The controls of a cutting carriage sit on a plate that closes an opening in its sloping cover. Positions are (across, down the slope) in mm from the opening's centre.

The opening is 118 × 112 mm. M3 nuts sit in the cover at (±58, ±61.5), and foam seals the rim. Room is 141 × 148 mm.

The plate carries two M12 toggle switches at (44, 37) and (−34, −15), and a 16 mm socket at (−49, 20). A circuit board hangs below on M3 posts at (−19, −26), (52, −49), (−19, 15) and (52, 15), its top 14 mm under the plate's outer face. On the board are a control with a 7 mm bush at (−3, 7) and a display that needs a 38 × 12 mm view at (7, −41).

Metal dust must stay out, and the plate must be earthed at (−36, 45). Gloved hands press the switches. 400 a year.

A flat plate with accurate holes is laser work. I use 2 mm 5052 aluminium, anodised black: stiff enough for the switches, and soft enough for self-clinching posts and an earth stud. These are pressed in flush from the outer face, so no screw heads or open holes show for the board.

The plate is 140 × 134 mm with 5 mm corners, and laps the opening by 11 mm all round for the foam. Four 3.4 mm holes match the nuts.

The toggle holes are 12.2 mm and the socket's is 16.2 mm. The speed control is fixed to the board, not the plate, so its hole is 10 mm round a 7 mm bush. That 1.5 mm all round takes up errors between the two, and a felt ring 18 mm across, squeezed under the knob, keeps dust out of it. The display gets a 38 × 12 mm window with rounded corners, shut by a 46 × 20 mm acrylic pane that is glued to the plate's inner face. Four 4.2 mm holes take the posts and one 4 mm hole the earth stud, whose seat is masked from anodising.

The model, in CadQuery:

```python
"""Panel. The origin lies on its inner face, 75 mm up the slope from the opening's centre; Y runs down the slope, Z outward."""

import cadquery as cq

CLEAR = {3: 3.4, 4: 4.5, 5: 5.5, 6: 6.6}
CLINCH = {3: (4.2, 6.3, 1.5), 4: (5.4, 7.9, 2)}  # shank, body, height
SHEET = 2
PANEL, PANEL_AT, PANEL_LAP = (140, 134), (0, 75), 11
PANEL_SCREWS = [(PANEL_AT[0] + i * 58, PANEL_AT[1] + j * (PANEL[1] - PANEL_LAP) / 2) for i in (-1, 1) for j in (-1, 1)]
DISPLAY_AT = (7, 34)
WINDOW = (38, 12)
SPEED_AT = (-3, 82)
SPEED_HOLE = 10
DIRECTION_AT, ARC_SWITCH_AT = (44, 112), (-34, 60)
TOGGLE_HOLE = 12
SOCKET_AT = (-49, 95)
SOCKET_HOLE = 16
BOARD_SCREWS = [(-19, 49), (52, 26), (-19, 90), (52, 90)]
PANEL_BOND = (-36, 120)


def rounded_plate(size, at, radius):
    return (
        cq.Workplane("XY")
        .box(*size, SHEET, centered=(True, True, False))
        .edges("|Z")
        .fillet(radius)
        .translate((*at, 0))
    )


panel = rounded_plate(PANEL, PANEL_AT, 5)
for places, d in ((PANEL_SCREWS, CLEAR[3]), ([DIRECTION_AT, ARC_SWITCH_AT], TOGGLE_HOLE + 0.2), ([SOCKET_AT], SOCKET_HOLE + 0.2),
                  ([SPEED_AT], SPEED_HOLE), (BOARD_SCREWS, CLINCH[3][0]), ([PANEL_BOND], 4)):
    panel = panel.cut(cq.Workplane("XY").pushPoints(places).circle(d / 2).extrude(SHEET))
panel = panel.cut(rounded_plate(WINDOW, DISPLAY_AT, 1.5))

result = panel
```
